- Job: in a bench-top cooling unit, carry fan and condenser and make the fan draw room air through the fins.
- Datum: fan axis and the fan's front mounting face. Left and right are as seen looking forward.
- Fan: 120 mm square, 38 mm deep, 0.55 kg, behind the face; bore 115 mm, four M4 screws on a 105 mm square, ending 6.5 mm in front of the face.
- Condenser: fins 112 wide, 150 high, 34 deep, centred on the axis, starting 9 mm in front. Six 8 mm tubes cross 26 mm in front, at ±12.5, ±37.5 and ±62.5 mm height.
- Base: 80 mm below the axis, with M4 screw holes 35 mm left and right, 9 mm behind the face.
- Front frame: 62.5 mm in front. Its window runs from 77 mm left to 59 mm right and from 67.5 below to 70.5 above.
- Insulation: 80.5 mm above.
- Dusty room air; 2,000 a year.

One part has to hold the fan and condenser and lead the air from the front window to the fan. It is cut and bent from 1 mm galvanised steel, which needs no tools of its own at 2,000 a year.

- **Duct:** a U-shaped wall, 120 mm wide, reaches to 0.7 mm from the front frame. The insulation above roofs most of it.
- **Lip:** the window reaches 18 mm past the duct on the left. A 20 mm lip covers that strip. Without it, room air would bypass the fins and warm air could come back round.
- **Tube holes:** six 8.1 mm holes in each side hold the condenser by its tubes, which are expanded into them.
- **Space before the fins:** 8 mm between back wall and fins keeps the fan's screw ends 2.5 mm clear.
- **Foot:** it turns back under the fan, where 20 mm is free for clinch nuts and screw ends. Under the fins there is only 5 mm.

The model, in CadQuery:

```python
"""Shroud. X points right, Y forward and Z up; the fan's axis meets its front mounting face at (FAN_X, FAN_Y, FAN_Z)."""

import cadquery as cq

T, T2 = 1, 1.5  # shroud and outer panels; base and front frame
M4_CLINCH = 5.4
HALF_D = 160
FOOT_H = 6
FLOOR = FOOT_H + T2
FRAME_Y = HALF_D - 2 * T
FOAM_LOW = 168
BIG_TUBE = 8
TUBE_R = 12.5
FAN_X = 9
FAN_Y = 94
FAN_Z = 87.5
FAN_BORE = 115
FAN_HOLES = 105
SHROUD_W, SHROUD_LIP, SHROUD_SCREWS = 120, 20, [(FAN_X - 35, 85), (FAN_X + 35, 85)]
SHROUD_MOUTH = FRAME_Y - T2 - 0.7  # at the front frame, so that the fan draws room air
FIN_Y = 120
PASSES = [FAN_Z + 2 * TUBE_R * (k - 2.5) for k in range(6)]


def pins(plane, points, d):
    """Cylinders on a plane, to cut holes with, right through."""
    return cq.Workplane(plane).pushPoints(points).circle(d / 2).extrude(600, both=True)


FAN_SCREWS = [(FAN_X + i * FAN_HOLES / 2, FAN_Z + k * FAN_HOLES / 2) for i in (-1, 1) for k in (-1, 1)]

a, b = FAN_X - (SHROUD_W - T) / 2, FAN_X + (SHROUD_W - T) / 2
bottom, top = 13, FOAM_LOW - 1
height, middle = top - bottom, (top + bottom) / 2

# back and side walls
inside = (
    cq.Workplane("XY", origin=(FAN_X, FAN_Y + T, bottom))
    .box(SHROUD_W - 2 * T, SHROUD_MOUTH - FAN_Y, height, centered=(True, False, False))
    .edges("|Z and <Y")
    .fillet(T)
)
walls = (
    cq.Workplane("XY", origin=(FAN_X, FAN_Y, bottom))
    .box(SHROUD_W, SHROUD_MOUTH - FAN_Y, height, centered=(True, False, False))
    .edges("|Z and <Y")
    .fillet(2 * T)
    .cut(inside)
)

# lip at the mouth
lip = cq.Workplane("XY", origin=(a - SHROUD_LIP, SHROUD_MOUTH - T, bottom)).box(
    SHROUD_LIP + T / 2, T, height, centered=False
)
walls = (
    walls.union(lip)
    .edges(cq.selectors.NearestToPointSelector((a - T / 2, SHROUD_MOUTH - T, middle)))
    .fillet(T)
    .edges(cq.selectors.NearestToPointSelector((a + T / 2, SHROUD_MOUTH, middle)))
    .fillet(2 * T)
)

# foot, folded back under the fan, onto the floor
foot = (
    cq.Workplane("YZ", origin=(a + 1.5 * T, 0, 0))
    .polyline(
        [
            (FAN_Y - 17, FLOOR),
            (FAN_Y + T, FLOOR),
            (FAN_Y + T, 20),
            (FAN_Y, 20),
            (FAN_Y, FLOOR + T),
            (FAN_Y - 17, FLOOR + T),
        ]
    )
    .close()
    .extrude(b - a - 3 * T)
    .edges(cq.selectors.NearestToPointSelector((FAN_X, FAN_Y, FLOOR + T)))
    .fillet(T)
    .edges(cq.selectors.NearestToPointSelector((FAN_X, FAN_Y + T, FLOOR)))
    .fillet(2 * T)
)

shroud = (
    walls.union(foot)
    .cut(pins("XZ", [(FAN_X, FAN_Z)], FAN_BORE - 5))
    .cut(pins("XZ", FAN_SCREWS, M4_CLINCH))
    .cut(pins("XY", SHROUD_SCREWS, M4_CLINCH))
    .cut(pins("YZ", [(FIN_Y, z) for z in PASSES], BIG_TUBE + 0.1))
)

result = shroud
```
